A camera head turns on top of this fluid-filled housing, which stands in the crawler's deck. Heights are from the deck's top face.

- Deck: 20 mm thick, 96.3 mm hole, four 6.6 mm holes on a 118 mm circle, screws from below.
- Crossed roller bearing 30 × 55 × 10, top at 47.5, fitted from below. A clamp ring, 69.9 outside and 8 thick, holds it, drawn up by the actuator's six M3 screws on a 62.5 circle.
- Actuator: 69.9 mm flange, 50 long below the ring, with 6 mm plugs and leads under it.
- Shaft seal 35 × 47 × 7 above the bearing, fitted from above.
- The head's underside turns at 59.
- Bottom cover: spigot 69.9 × 10 with O-ring, four M4 screws on a 79 circle.
- One zinc anode on an M6 screw.

The head's overhang is 20 N m. Sea water at 3,000 m, the same pressure inside. Five a year.

With equal pressure on both sides the walls only have to hold screws and seats. So this is a turned aluminium piece, hard anodised against the sea.

A 96 mm column passes the deck, and a 140 mm foot, 14 thick, lies on top. Its M6 threads take the deck screws and the anode. The anode's thread is masked when the piece is anodised, as the coat insulates and the zinc protects only what it touches through bare metal. The overhang pulls hardest when the head points straight away from one deck screw: 20,000 / 118 = 169 N on that screw.

One 70 mm bore from below takes cover, actuator and clamp ring. It ends at a ceiling with the M3 threads. Above it the bearing's seat is 9.8 mm deep, so the ring stands 0.2 proud and the clamp bears on it rather than on the housing.

A 3 mm web parts the bearing from the seal's 47 mm seat. The column ends at 58, 1 mm under the turning head. Its bottom at −48 leaves 11.5 mm between plugs and cover for the leads.

The model, in FreeCAD:

```python
"""Pan housing. Stands in the deck, whose top is z = 0. The bearing stands proud of its seat, so that the clamp bears on it."""

import FreeCAD as App
import Part
from FreeCAD import Vector
from math import cos, radians, sin

UP = Vector(0, 0, 1)
DOWN = Vector(0, 0, -1)
PITCH = {3: 0.5, 4: 0.7, 5: 0.8, 6: 1, 8: 1.25, 10: 1.5}
TAP_DRILL = {3: 2.5, 4: 3.3, 5: 4.2, 6: 5, 8: 6.8, 10: 8.5}
DIAGONALS = (45, 135, 225, 315)
LEAD = 0.8  # lead-in chamfer
FLANGE_T = 14
AXLE_SEAL = (35, 47, 7)  # DIN 3760
FOOT_D, FOOT_PCD, COLUMN_D, COLUMN_H = 140, 118, 96, 58
SERVO_BORE = 70
COVER_PCD = 79
PAN_BEARING = (30, 55, 10)
BEARING_TOP = 47.5
PAN_SERVO_PCD = 62.5
PAN_BOTTOM = -48
PAN_CEILING = BEARING_TOP - PAN_BEARING[2]


def circle_of(pcd, angles, z=0):
    """Places on a bolt circle; angles is a list, or a count of even ones."""
    angles = [360 * k / angles for k in range(angles)] if isinstance(angles, int) else angles
    return [Vector(pcd / 2 * cos(radians(a)), pcd / 2 * sin(radians(a)), z) for a in angles]


def half_section(corners):
    """The section of a turned piece, through corners (diameter, z) or (diameter, z, chamfer)."""
    plain = [Vector(c[0] / 2, 0, c[1]) for c in corners]
    points = []
    for k, (corner, p) in enumerate(zip(corners, plain)):
        neighbours = plain[k - 1], plain[(k + 1) % len(plain)]
        points += [p + (q - p).normalize() * corner[2] for q in neighbours] if len(corner) > 2 else [p]
    return Part.Face(Part.makePolygon(points + [points[0]]))


def drill(shape, spots, d, depth, way=UP):
    """Holes from a face whose outward normal is way."""
    return shape.cut([Part.makeCylinder(d / 2, depth, p, way * -1) for p in spots])


def tap(shape, spots, size, depth, way=UP):
    """A blind thread, drilled two pitches deeper."""
    shape = drill(shape, spots, size, depth, way)
    return drill(shape, spots, TAP_DRILL[size], depth + 2 * PITCH[size], way)


HUB_SEAL_AT = COLUMN_H - AXLE_SEAL[2] - 0.5
FOOT_ANODE = Vector(FOOT_PCD / 2, 0, FLANGE_T)

web, ceiling = AXLE_SEAL[1] - 3, PAN_CEILING + 0.2
section = half_section([(SERVO_BORE, PAN_BOTTOM, 1), (COLUMN_D, PAN_BOTTOM, LEAD), (COLUMN_D, 0), (FOOT_D, 0, 0.5), (FOOT_D, FLANGE_T, 2), (COLUMN_D, FLANGE_T),
                        (COLUMN_D, COLUMN_H, 2), (AXLE_SEAL[1], COLUMN_H, 0.5), (AXLE_SEAL[1], HUB_SEAL_AT), (web, HUB_SEAL_AT), (web, BEARING_TOP),
                        (PAN_BEARING[1], BEARING_TOP), (PAN_BEARING[1], ceiling, 0.5), (SERVO_BORE, ceiling)])
housing = section.revolve(Vector(0, 0, 0), UP, 360)
housing = drill(housing, [*circle_of(FOOT_PCD, DIAGONALS, FLANGE_T), FOOT_ANODE], 6, FLANGE_T)
housing = tap(housing, circle_of(COVER_PCD, DIAGONALS, PAN_BOTTOM), 4, 10, DOWN)
housing = tap(housing, circle_of(PAN_SERVO_PCD, 6, ceiling), 3, 8, DOWN)

result = housing
Part.show(result)
```
